A gripper hangs under the plastic deck of an underwater vehicle, held by its round barrel at two places. Each vehicle needs two holders, so 100 a year. Datum: the barrel's axis, in mm.
- Barrel: aluminium, 36 diameter. It must be adjustable along and round its axis, then held without marks.
- The deck's underside is 64 above the axis. Two M5 screws, 20 apart across the barrel, come down through it and reach 9 below.
- The holders are 64 apart along the barrel. The jaws hold 3.5 kg, 84 ahead of the front one, and the load may swing to any side.
- A thruster's duct passes 26 to one side of the axis.
- The plastic deck isolates the metal from the vehicle's other anodes. A zinc button, 12 across and 6 high, fixed by an M4 screw, is available.
- Fresh and sea water.

The front holder takes the worst load: 34 N x 148 / 64 = 79 N. I mill it from a 6061 block, 16 mm along the barrel, and hard anodise it.

A split ring with a 4 mm wall grips the barrel all round, and one M4 screw closes its 1.5 mm slit. The ears reach 34 mm from the axis. Pointing sideways they could meet the duct, so they point down, opposite the foot.

A web 8 mm thick joins ring and foot. If the load swings sideways, 79 N at 53 mm bends it with 4.2 N m, about 25 MPa where it meets the foot. The foot is 32 wide and 11 thick, enough for 9 mm of M5 thread.

The web also has an M4 thread for the zinc button, since the deck cuts this piece off from the vehicle's other anodes. The bore's 0.4 mm chamfers help the barrel in.

The part in FreeCAD (millimetres):

```python
"""Gripper clamp. The barrel's axis is z, and +x points up to the deck; DECK_Z and GRIPPER_Z are heights on the vehicle."""

import math
import FreeCAD as App
import Part
from FreeCAD import Vector

SIDES = (-1, 1)
CLEAR = {2: 2.4, 2.5: 2.9, 3: 3.4, 4: 4.5, 5: 5.5, 6: 6.6, 8: 9}  # clearance holes, ISO 273 medium
BLEND = 3.5  # inside corners of milled pieces
DECK_Z = 182
PAIR = 20  # pitch of the two M5 screws in the foot
CLAMP_T, CLAMP_WALL, CLAMP_SLIT, CLAMP_LEAD_IN = 16, 4, 1.5, 0.4
PYLON_W, FOOT_W, FOOT_T, EAR_BACK, EAR_FRONT, EAR_OUT, EAR_SCREW = 8, 32, 11, 8, 9, 16, 10
EAR_BELOW = 180
PYLON_ANODE_X = 33.5  # each clamp carries an anode; its bore, the seat that it grips and all threads are masked, and so conduct
GRIPPER_Z = 118
BARREL_OD = 36


def pierce(shape, d, depth, holes):
    """Holes of one diameter to a flat end, or right through a wall."""
    for at, along in holes:
        shape = shape.cut(Part.makeCylinder(d / 2, depth + 1, at - along, along))
    return shape


def along(angle, length):
    return Vector(length * math.cos(math.radians(angle)), length * math.sin(math.radians(angle)), 0)


def upright_edges(shape):
    return [e for e in shape.Edges if e.BoundBox.ZLength > CLAMP_T / 2]


def clamp_outline(bore, reach, ear):
    z = -CLAMP_T / 2
    ring = Part.makeCylinder(bore / 2 + CLAMP_WALL, CLAMP_T, Vector(0, 0, z))
    pylon = Part.makeBox(reach, PYLON_W, CLAMP_T, Vector(0, -PYLON_W / 2, z))
    foot = Part.makeBox(FOOT_T, FOOT_W, CLAMP_T, Vector(reach - FOOT_T, -FOOT_W / 2, z))
    lug = Part.makeBox(bore / 2 + EAR_OUT, EAR_BACK + EAR_FRONT, CLAMP_T, Vector(0, -EAR_BACK - EAR_FRONT, z))
    lug.rotate(Vector(0, 0, 0), Vector(0, 0, 1), ear)
    lug.translate(along(ear + 90, EAR_BACK))
    body = ring.multiFuse([pylon, foot, lug]).removeSplitter()

    inner, outer = [], []
    for e in upright_edges(body):
        p = e.CenterOfMass
        if abs(p.y) <= 1:
            continue
        if abs(p.y) < PYLON_W / 2 + 1 or math.hypot(p.x, p.y) < bore / 2 + CLAMP_WALL + 1:
            inner.append(e)
        else:
            outer.append(p)
    body = body.makeFillet(BLEND, inner)
    edges = upright_edges(body)
    return body.makeFillet(1.5, [min(edges, key=lambda e: e.CenterOfMass.distanceToPoint(p)) for p in outer])


def foot_holes(reach):
    return [(Vector(reach, s * PAIR / 2, 0), Vector(-1, 0, 0)) for s in SIDES]


def ear_hole(bore, ear):
    start = along(ear, bore / 2 + EAR_SCREW) + along(ear + 90, EAR_BACK)
    return [(start, along(ear - 90, 1))]


PYLON_ANODE = [(Vector(PYLON_ANODE_X, -PYLON_W / 2, 0), Vector(0, 1, 0))]
bore = BARREL_OD
reach = DECK_Z - GRIPPER_Z
ear = EAR_BELOW

part = clamp_outline(bore, reach, ear)
part = part.cut(Part.makeCylinder(bore / 2, 2 * CLAMP_T, Vector(0, 0, -CLAMP_T)))
rims = [e for e in part.Edges if isinstance(e.Curve, Part.Circle) and abs(e.Curve.Radius - bore / 2) < 0.01]
part = part.makeChamfer(CLAMP_LEAD_IN, rims)

slit = Part.makeBox(bore, CLAMP_SLIT, 2 * CLAMP_T, Vector(0, -CLAMP_SLIT / 2, -CLAMP_T))
slit.rotate(Vector(0, 0, 0), Vector(0, 0, 1), ear)
part = part.cut(slit)

part = pierce(part, 5, FOOT_T, foot_holes(reach))
part = pierce(part, 4, EAR_BACK + EAR_FRONT, ear_hole(bore, ear))
part = pierce(part, CLEAR[4], EAR_BACK, ear_hole(bore, ear))
part = pierce(part, 4, PYLON_W, PYLON_ANODE)

result = part.removeSplitter()
Part.show(result)
```
